- Tells the installer which terminal is which.
- Ten terminals stand 15.9 mm apart in a block 190 mm long and 36 mm wide. Their names, from right to left as seen from the field side: TG, NEUT, TEST, N10, N8, N6, N5, N4, N3, N2.
- Datum: the block's centre. The strip is clamped under the block by the block's own two M5 screws, at ±87.45 mm on its long centreline. A steel bracket 44 mm wide lies underneath.
- Field wires leave over one long side, factory leads over the other. The names must show on the field side.
- Bare lugs at 277 V pass above it.
- Air at 40 °C, for the life of the plant.

The names have to stay with the block, so the strip shares its screws and needs no fixing of its own. It is as long as the block, 190 mm, with two 5.5 mm holes that match, so each name lines up with its terminal.

It is 58 mm wide. One edge is flush with the block on the side of the factory leads, and 22 mm shows on the field side for the print.

The visible part runs 18 mm past the bracket, under bare lugs. Metal there would bring earth closer to them, so the strip is black phenolic laminate. At 1 mm it is stiff enough to overhang. It is cut flat by laser and then printed.

The part in FreeCAD (millimetres):

```python
"""Marker strip."""

import FreeCAD as App
import Part
from FreeCAD import Vector

M5_HOLE = 5.5
POLES = ["TG", "NEUT", "TEST", "N10", "N8", "N6", "N5", "N4", "N3", "N2"]
POLE_PITCH = 15.9
BLOCK_L = 190
BLOCK_W = 36
BLOCK_HOLES = [(0, side * (len(POLES) + 1) * POLE_PITCH / 2) for side in (-1, 1)]
MARKER_W, MARKER_T = 58, 1

strip = Part.makeBox(MARKER_W, BLOCK_L, MARKER_T, Vector(BLOCK_W / 2 - MARKER_W, -BLOCK_L / 2, 0))
holes = [Part.makeCylinder(M5_HOLE / 2, MARKER_T, Vector(x, y, 0)) for x, y in BLOCK_HOLES]
strip = strip.cut(holes)

result = strip
Part.show(result)
```
